The shoulder of a robot arm is driven by a toothed belt into a 160:1 strain-wave gear. This part joins the two. Positions are from the gear's back face, positive into the gear.

1. Belt: HTD 5M, 12 mm wide, running between −50 and −38. The motor's pulley has 12 teeth, and the stage must reduce 4.67:1.
2. Two bearings of 25 × 37 × 7 mm lie from −36 to −29 and from −7.1 to −0.1. A 25 mm spacer ring follows, up to 2.
3. The gear's wave generator has a 22 mm bore from 2 to 10. It must turn with the part.
4. A cable tube of 15.9 mm runs through the centre and must not be touched.
5. Torque is about 3 N m at 530 rev/min.

Low inertia is wanted, as the gear multiplies it at the arm. Sixty are needed a year.

A reduction of 4.67:1 from 12 teeth needs 56, so the wheel is 88 mm across. Wheel and shaft are one piece. That saves a joint, and the teeth run true to the bearings because the blank is turned together. The teeth are then milled.

The shaft is 25 mm on the bearings and steps to 22.05 mm for a press fit in the wave generator. Its 17.5 mm bore clears the cable tube by 0.8 mm and still leaves 2.3 mm of wall at the thinnest place. A 28 mm shoulder, 2 mm long, seats the outer bearing and keeps the wheel off its outer ring.

Inertia counts 160² times at the arm, so the material is aluminium 7075-T6. Six 23 mm holes take another 84 g out of the wheel and leave spokes of 4.5 mm, ample for a belt pull of about 70 N.

CAD program (build123d, mm):

```python
"""Shoulder pulley."""

import math
from collections import namedtuple
from build123d import *

SHOULDER_SEAT = 2
SHOULDER_PLATE = 30
PRESS = 0.05
RING_PRESS = 0.01
Reducer = namedtuple("Reducer", "size d length ratio spline cup cup_d circle count screw seat screw_length out_d out_circle out_count out_screw boss_circle boss_screw bore way tube")
LARGE = Reducer(32, 110, 57, 160, 14, 42, 81, 100, 8, 5, 48, 55, 80, 66, 8, 6, 40, 8, 22, 17.5, 15.875)
Belt = namedtuple("Belt", "small large teeth width")
SHOULDER_BELT = Belt(12, 56, 80, 12)
BELT_PITCH, BELT_LINE, GROOVE_CENTRE = 5, 0.57, 0.55
AXES = {"x": Vector(1, 0, 0), "y": Vector(0, 1, 0), "z": Vector(0, 0, 1)}
CUT = Mode.SUBTRACT


def polar(r, angle, centre=(0, 0)):
    return centre[0] + r * math.cos(math.radians(angle)), centre[1] + r * math.sin(math.radians(angle))


def bolt_circle(d, count, start=0, centre=(0, 0)):
    return [polar(d / 2, start + 360 * k / count, centre) for k in range(count)]


def tangents(circles):
    """The outward normal of the straight run that leaves each circle (u, v, r), going round anticlockwise."""
    return [math.degrees(math.atan2(b[1] - a[1], b[0] - a[0]) - math.acos((a[2] - b[2]) / math.dist(a[:2], b[:2])))
            for a, b in zip(circles, [*circles[1:], circles[0]])]


def band(*circles):
    """The face inside a band drawn anticlockwise round circles (u, v, r)."""
    normals, edges = tangents(circles), []
    for k, (u, v, r) in enumerate(circles):
        start, sweep = normals[k - 1], (normals[k] - normals[k - 1]) % 360
        if r and 1e-6 < sweep < 360 - 1e-6:
            edges.append(Edge.make_three_point_arc(*(polar(r, start + sweep * t, (u, v)) for t in (0, 0.5, 1))))
        after = circles[(k + 1) % len(circles)]
        edges.append(Edge.make_line(polar(r, normals[k], (u, v)), polar(after[2], normals[k], after[:2])))
    return Face(Wire(edges))


def disc(d, at=(0, 0)):
    return Face(Wire.make_circle(d / 2, Plane((*at, 0))))


def pad(axis, start, end, *faces, mode=Mode.ADD):
    """Sketches the faces across an axis, and extrudes them from start to end."""
    with BuildSketch({"x": Plane.YZ, "y": Plane.XZ, "z": Plane.XY}[axis].offset(-start if axis == "y" else start)) as sketch:
        add(list(faces))
    extrude(sketch.sketch, amount=abs(end - start), dir=AXES[axis] * (end - start), mode=mode)


def pocket(axis, start, end, *faces):
    pad(axis, start, end, *faces, mode=CUT)


def section(corners):
    """A half section of corners (r, z), or (r, z, c) where it is chamfered, in the XZ plane."""
    points, out = [Vector(c[0], 0, c[1]) for c in corners], []
    for k, here in enumerate(points):
        sides = (points[k - 1], points[(k + 1) % len(points)])
        out += [here + (p - here).normalized() * corners[k][2] for p in sides] if len(corners[k]) > 2 else [here]
    return Face(Wire.make_polygon(out))


def turn(*corners, places=(Location(),), mode=Mode.ADD):
    """Revolves a half section about z, at each of the places."""
    solid = Solid.revolve(section(corners), 360, Axis.Z)
    add([solid.moved(place) for place in places], mode=mode)


def pulley_r(teeth):
    return round(teeth * BELT_PITCH / math.tau - BELT_LINE, 2)


def grooves(teeth):
    """The tooth spaces of an HTD 5M pulley."""
    r = pulley_r(teeth)
    return [band((*polar(r - GROOVE_CENTRE, 360 * k / teeth), 1.6), (*polar(r + 0.3, 360 * k / teeth), 1.7)) for k in range(teeth)]


PLATE = 8  # motor plates


def large_pulley(unit, belt, journal, bearing, wheel):
    """In the reducer's frame: a hollow shaft that is pressed into the wave generator. Its bearing and its wheel lie so far behind the reducer; the journal runs on under the spacer."""
    r, bore, tip = (journal + RING_PRESS) / 2, unit.way / 2, unit.bore / 2 + PRESS / 2
    with BuildPart() as pulley:
        turn((bore, 10), (tip, 10, 0.5), (tip, 2), (r, 2, 0.4), (r, -bearing), (r + 1.5, -bearing), (r + 1.5, -wheel),
             (pulley_r(belt.large), -wheel), (pulley_r(belt.large), -wheel - belt.width), (bore, -wheel - belt.width))
        pocket("z", -wheel, -wheel - belt.width, *grooves(belt.large))
        if belt.large > 40:
            hole = round(pulley_r(belt.large) - 21)
            pocket("z", -wheel, -wheel - belt.width, *[disc(hole, at) for at in bolt_circle(hole + 32, 6)])
    return pulley.part


bearing = SHOULDER_PLATE + PLATE - SHOULDER_SEAT

result = large_pulley(LARGE, SHOULDER_BELT, 25, bearing, bearing + 2)
```
